- Job: closes the joint between a dock's suction sleeve and the tail of a robot vacuum while the dock empties the robot's dust bin.
- Datum: centre of the sleeve's flat end face.
- Sleeve (rubber, on the dock): 25.4 mm square outside, passage 19.4 mm square with 3.2 mm corner radii. The seal stays on this side.
- Robot's tail: a flat plastic wall that stops parallel to the sleeve's end, 2.8 mm away. The wall ends 10.9 mm below the datum; from 11 to 13 mm below, the edge of the robot's floor takes over, set back 0.3 mm. Its port is 19 mm wide and 18.8 mm high, centred 0.6 mm above the datum. The robot may park 0.5 mm to either side.
- The edge of a screw head on the tail lies 17 mm to one side of the datum, and the top of a ledge on the dock's face 14.7 mm below it, so stay within 32 × 32 mm and above that ledge.
- Suction 20 kPa, with dust and hair passing through. The passage must not get narrower.
- Docked about daily, indoors.
- 60,000 a year.

The robot only rolls up to the sleeve, so the seal has to give way under a light push and take up small parking errors. Soft foam does both, and a flat ring can be cut from sheet on a steel-rule die.

The sheet is 4 mm thick. In the 2.8 mm gap it is squeezed by 1.2 mm, or 30%, which leaves some travel if the robot stops a little short.

The opening is 19.4 mm square with 3.2 mm corners, the same as the sleeve's passage, so there is no ledge between the two to catch hair. At the tail, the port's top edge lies 10 mm above the datum and the foam's 9.7 mm, so 0.3 mm of foam faces the stream there; a wider opening would only bare the sleeve's own edge. The outside is 28 mm square with 7 mm corners. That overhangs the sleeve by 1.3 mm all round, so a ring glued on slightly off centre still reaches past the outer edge of the sleeve's 3 mm wall. With the robot 0.5 mm to one side, 2.7 mm of that wall still squeezes foam against the tail. Along the bottom, 1.2 mm of it faces the tail's wall and 1.7 mm the edge of the robot's floor, where the foam is squeezed by only 0.9 mm, or about 22%.

CAD program (CadQuery, mm):

```python
"""Dust port seal."""

import cadquery as cq

PORT_SEAL_T = 4

thickness = PORT_SEAL_T

outer = cq.Workplane("XY").rect(28, 28).extrude(thickness).edges("|Z").fillet(7)
inner = (
    cq.Workplane("XY")
    .workplane(offset=-1)
    .rect(19.4, 19.4)
    .extrude(thickness + 2)
    .edges("|Z")
    .fillet(3.2)
)

result = outer.cut(inner)
```
